Just above the slab, a 28 mm hammer-drill bit has to be kept from wandering as it starts a hole. Its head is 28 mm across and works below the guide; the flutes, which run in the guide, are 27.4 mm across. The part that guides it sits in an aluminium holder with an upright 46 mm bore, 20 mm deep with a 0.5 mm chamfer at its mouth, whose top face is the datum. Directly under the holder is a ring with a 44 mm bore. Screw heads on the top face start 31.7 mm from the axis. A hand-tightened M6 screw presses on the part from the side, 10 mm below the datum. Crews swap it by hand along with the bit, often with it hanging loose on the bit. The bit turns at about 360 rpm under 10 J blows, in abrasive concrete dust, and holes must land within 3 mm of their mark. Make 100 a year for this bit size.

Grit between a hammering bit and its guide wears soft metal quickly, so this is tool steel O1, turned, hardened to 58 HRC and ground.

The bore is 29 mm, which gives the bit's head 0.5 mm all round as it is threaded through, and the flutes 0.8 mm in work: enough to pass dust, and little beside the accuracy wanted of a hole. A 2 mm cone at the top leads the tip in.

The outside is ground to 45.94 mm, so it slides into the 46 mm bore by hand and the side screw holds it. The body reaches 19 mm down. It stops 1 mm short of the ring below, so the flange always seats on the top face. The chamfer at the bore's mouth leaves room for a corner radius of up to 0.4 mm under the flange, where the grinding wheel can't cut sharp.

The flange is 54 mm across and 5 mm thick. It gives fingers an edge to lift by and stays 4.7 mm inside the screw heads.

The part in CadQuery (millimetres):

```python
"""Guide bush. One for each size of bit; its flange seats on z = 0."""

import cadquery as cq

BIT_D = 28
HOLDER_Z = (138, 158)
GUIDE_D = 46
GUIDE_BORE, GUIDE_FIT = BIT_D + 1, GUIDE_D - 0.06

a, b, low = GUIDE_BORE / 2, GUIDE_FIT / 2, HOLDER_Z[0] - HOLDER_Z[1] + 1
bush = (
    cq.Workplane("XZ")
    .polyline([(a, low), (b - 1, low), (b, low + 1), (b, 0), (27, 0), (27, 4), (26, 5), (a + 2, 5), (a, 3)])
    .close()
    .revolve(360, (0, 0), (0, 1))
)

result = bush
```
